- Holds the battery pack of a robot car down and in place, in every direction.
- Datum: the floor plate's upper face, at the pack's centre.
- Pack: 51 mm along x, 73 along y, 14.6 high, 140 g. Its sleeve must not be cut.
- A foam pad, 6 mm thick and 64 x 20 mm, goes on top of the pack and should be squeezed to 4.
- Two M3 threaded posts at (0, ±52), tops at 5 mm.
- A circuit board hangs above: underside at 24, pin ends down to about 22.
- Motors begin at x ±35.5.
- Knocks at 0.57 m/s, and the car is turned over for repair.
- Dry rooms; 2,000 a year.

Height is short: pack, squeezed pad and 1 mm of sheet reach 19.6 mm, with pin ends at about 22. Thin sheet is the way to hold the pack there, so I laser-cut a cross in 1 mm stainless 304 and fold it.

Two legs, 24 mm wide, come down beside the pack with 0.5 mm of play and turn out into feet on the posts. The feet have round 3.4 mm holes, so the screw heads bear all round. Two lips, 16 mm wide, fold down over the pack's ends, also with 0.5 mm of play. They overlap it by 6 mm, which stops it sliding along x, and their outer faces at ±27 stay 8.5 mm from the motors.

The cross's inner corners and all free corners are rounded to 3 mm. Tumbling takes the burrs off, for the sleeve's sake.

CAD program (OpenSCAD, mm):

```openscad
/*
Battery strap.

z = 0 is the ground under the wheels. The brief's datum, the upper face of the floor plate (here the belly), is at z = 14.
*/

$fn = 96;
EPS = 0.01;

SHEET = 1;
BEND_R = 1;
BEND_OUT = BEND_R + SHEET;
M3_CLEAR = 3.4;
BELLY_Z = 13;
TAB_CORNER_R = 3;
CELL_D = 14.6;
CELLS = 5;
PACK_L = 51;
PACK_W = CELLS * CELL_D;
PACK_Z = BELLY_Z + SHEET;
PAD = [20, 64, 6];
PAD_SQUEEZE = 2;
STRAP_W = 24;
STRAP_PLAY = 0.5;
STRAP_SCREW_Y = 52;
STRAP_POST_H = 6;
STRAP_LIP_W = 16;
STRAP_LIP_H = 11;
STRAP_TOP_Z = PACK_Z + CELL_D + PAD[2] - PAD_SQUEEZE + SHEET;
STRAP_FOOT_Z = BELLY_Z + STRAP_POST_H;
STRAP_LEG_Y = PACK_W / 2 + STRAP_PLAY + SHEET;  // outer faces
STRAP_LIP_X = PACK_L / 2 + STRAP_PLAY + SHEET;
STRAP_END_Y = STRAP_SCREW_Y + 6;  // the feet have round holes, to seat all round on the M3 standoffs that the 1 mm belly takes

leg_in = STRAP_LEG_Y - SHEET;
foot = STRAP_FOOT_Z - STRAP_TOP_Z;  // the foot's underside, from the strap's upper face

// The section of a square bend whose outer faces would meet at (u, v); the corner points along the two signs.
module bend_sketch(u, v, way_u, way_v) {
    translate([u - way_u * BEND_OUT, v - way_v * BEND_OUT])
        intersection() {
            difference() {
                circle(BEND_OUT);
                circle(BEND_R);
            }
            translate([way_u * BEND_OUT / 2, way_v * BEND_OUT / 2])
                square(BEND_OUT, center = true);
        }
}

// The bend at an edge of the flat top, with a short tail that runs into the top.
module top_bend_sketch(u) {
    bend_sketch(u, 0, 1, 1);
    translate([u - BEND_OUT - EPS, -SHEET])
        square([EPS, SHEET]);
}

module rounded_rectangle(size) {
    offset(r = TAB_CORNER_R) offset(delta = -TAB_CORNER_R)
        square(size);
}

// The strap's flat top: a cross, with a leg at each end in y and a lip at each end in x.
module strap_top_sketch() {
    offset(r = -TAB_CORNER_R) offset(delta = TAB_CORNER_R) {
        square([STRAP_W, 2 * (STRAP_LEG_Y - BEND_OUT)], center = true);
        square([2 * (STRAP_LIP_X - BEND_OUT), STRAP_LIP_W], center = true);
    }
}

// A leg and its foot.
module leg() {
    difference() {
        intersection() {
            rotate([90, 0, 90])
                linear_extrude(STRAP_W + 2, center = true) {
                    top_bend_sketch(STRAP_LEG_Y);
                    bend_sketch(leg_in, foot, -1, -1);
                    translate([leg_in, foot + BEND_OUT])
                        square([SHEET, -foot - 2 * BEND_OUT]);
                    translate([leg_in + BEND_OUT, foot])
                        square([STRAP_END_Y - leg_in - BEND_OUT, SHEET]);
                }
            translate([-STRAP_W / 2, 0, foot - 1])
                linear_extrude(2 - foot)
                    rounded_rectangle([STRAP_W, STRAP_END_Y]);
        }
        translate([0, STRAP_SCREW_Y, foot - EPS])
            cylinder(d = M3_CLEAR, h = SHEET + 2 * EPS);
    }
}

module lip() {
    intersection() {
        rotate([90, 0, 0])
            linear_extrude(STRAP_LIP_W + 2, center = true) {
                top_bend_sketch(STRAP_LIP_X);
                translate([STRAP_LIP_X - SHEET, -STRAP_LIP_H])
                    square([SHEET, STRAP_LIP_H - BEND_OUT]);
            }
        rotate([90, 0, 90])
            linear_extrude(STRAP_LIP_X + 1)
                translate([-STRAP_LIP_W / 2, -STRAP_LIP_H])
                    rounded_rectangle([STRAP_LIP_W, STRAP_LIP_H + 2 * TAB_CORNER_R]);
    }
}

translate([0, 0, STRAP_TOP_Z])
    union() {
        translate([0, 0, -SHEET])
            linear_extrude(SHEET)
                strap_top_sketch();
        for (a = [0, 180])
            rotate([0, 0, a]) {
                leg();
                lip();
            }
    }
```
